Design the piece that joins a flask clamp to a vertical 12 mm steel rod on a laboratory bath. From the rod's axis, the clamp's 8 mm stem points straight out; pushed home, its tail is at 10.5 mm and the jaw head begins at 50 mm, and it is drawn out by up to 25 mm. The stem has a flat 3.2 mm from its own axis, on one side, for an M4 locking screw 13 mm long. Opposite the stem, an M6 screw with a handwheel, its hub starting 36 mm from the rod's axis, fixes the piece at any height; tightened by hand it pushes with about 400 N. It must go onto the rod from the side, and hold 5 N hung 129 mm out, in steam and splashes. 300 a year.

The load tips the boss with 5 × 129 = 645 Nmm, so the rod needs a long, positive seat. I use a 120° vee, 26 mm high. With the screw at mid-height, 645 / 13 = 50 N of thrust is enough, an eighth of what the hand gives.

One side is open, 14 mm wide, so the 12 mm rod enters sideways. The thrust then has to pass round the rod through a spine on the other side, 10 × 12 mm. At a 12 mm lever, 400 N bends it with 4,800 / 200 = 24 MPa. The nose gives the M6 screw 18 mm of thread.

The barrel is 14 mm across and ends at 47 mm, short of the jaw head. Its 8.1 mm bore still holds 11.5 mm of stem at full draw. A side lug gives the M4 screw 6 mm of thread.

These blended shapes suit investment casting in stainless 304. The bores and threads are machined afterwards, and the whole is polished.

The part in FreeCAD (millimetres):

```python
"""Boss. Origin on the stand rod, barrel along x. The screw in the nose pushes the rod into the vee; the one in the lug locks the stem."""

from math import radians, sin, sqrt, tan
import FreeCAD as App
import Part
from FreeCAD import Vector

STAND_D = 12
VEE, SADDLE_R, SADDLE_H, WING_X = 120, 10.5, 26, 2
BARREL_D, BARREL_SEAM, BARREL_END, BARREL_BLEND, NOSE_D, NOSE_FROM, NOSE_TO = 14, 30, 47, 4, 13, -12, -30
STEM_D = 8
STEM_BACK = 10.5
LOCK_X = 42
LOCK_LUG = (9, 10)
SPINE_Y = (-7, -17)

X, Y, Z = Vector(1, 0, 0), Vector(0, 1, 0), Vector(0, 0, 1)


def drilled(d, depth):
    """What a drill takes away under z = 0."""
    tip = Part.makeCone(0.005, d / 2, 0.3 * d, Vector(0, 0, -depth - 0.3 * d))
    return Part.makeCylinder(d / 2, depth, Vector(0, 0, -depth)).fuse(tip)


def turned_barrel():
    """Barrel along x with the round groove at its seam."""
    r = BARREL_D / 2
    half = sqrt(0.5**2 - 0.2**2)
    start, end = Vector(BARREL_SEAM - half, r, 0), Vector(BARREL_SEAM + half, r, 0)
    outline = Part.makePolygon([
        start,
        Vector(0, r, 0),
        Vector(0, 0, 0),
        Vector(BARREL_END, 0, 0),
        Vector(BARREL_END, r, 0),
        end,
    ])
    groove = Part.Arc(end, Vector(BARREL_SEAM, r + 0.2 - 0.5, 0), start).toShape()
    return Part.Face(Part.Wire(outline.Edges + [groove])).revolve(Vector(), X, 360)


def prism(points, half, radius, below):
    """Prism from z = -half to half, its upright edges under y = below rounded."""
    pts = [Vector(x, y, -half) for x, y in points]
    wire = Part.Wire([Part.makeLine(a, b) for a, b in zip(pts, pts[1:])])
    solid = Part.Face(wire).extrude(Z * (2 * half))
    corners = [e for e in solid.Edges if abs(e.CenterOfMass.z) < 0.001 and e.CenterOfMass.y < below]
    return solid.makeFillet(radius, corners)


cast = False

apex, hole = STAND_D / 2 / sin(radians(VEE / 2)), drilled(STEM_D + 0.1, BARREL_END - STEM_BACK)
slope, spine = tan(radians(VEE / 2)), SPINE_Y
lug = Part.makeCylinder(LOCK_LUG[0] / 2, LOCK_LUG[1]).rotated(Vector(), X, 90).translated(Vector(LOCK_X, 0, 0))

barrel = turned_barrel()
boss = Part.makeCylinder(SADDLE_R, SADDLE_H, Vector(0, 0, -SADDLE_H / 2)).fuse(barrel)
boss = boss.makeFillet(BARREL_BLEND, [e for e in boss.Edges if isinstance(e.Curve, Part.BSplineCurve)])
boss = boss.common(
    Part.makeBox(BARREL_END, 2 * SADDLE_H, 2 * SADDLE_H, Vector(WING_X, -SADDLE_H, -SADDLE_H))
)
boss = boss.fuse(lug)

# the spine carries the screw's thrust round the rod
plan = [
    (NOSE_FROM - 15, 0),
    (NOSE_FROM - 7, spine[1]),
    (apex + 2, spine[1]),
    (apex + 7, -4),
    (apex + 7, 0),
    (NOSE_FROM - 15, 0),
]
boss = boss.fuse(prism(plan, NOSE_D / 2 - 0.5, 7, spine[1] + 1))
boss = boss.fuse(Part.makeCylinder(NOSE_D / 2, NOSE_FROM - NOSE_TO, Vector(NOSE_TO, 0, 0), X))

throat = [
    (apex, 0),
    (0, apex * slope),
    (NOSE_FROM, apex * slope),
    (NOSE_FROM, spine[0]),
    (apex + spine[0] / slope, spine[0]),
    (apex, 0),
]
boss = boss.cut(prism(throat, SADDLE_H, 0.8, 1))

if not cast:
    boss = boss.cut(hole.rotated(Vector(), Y, 90).translated(Vector(BARREL_END, 0, 0)))
    boss = boss.cut(Part.makeCylinder(3, -NOSE_TO, Vector(NOSE_TO, 0, 0), X))  # M6
    boss = boss.cut(Part.makeCylinder(2, LOCK_LUG[1], Vector(LOCK_X, 0, 0), -Y))  # M4

result = boss.removeSplitter()
Part.show(result)
```
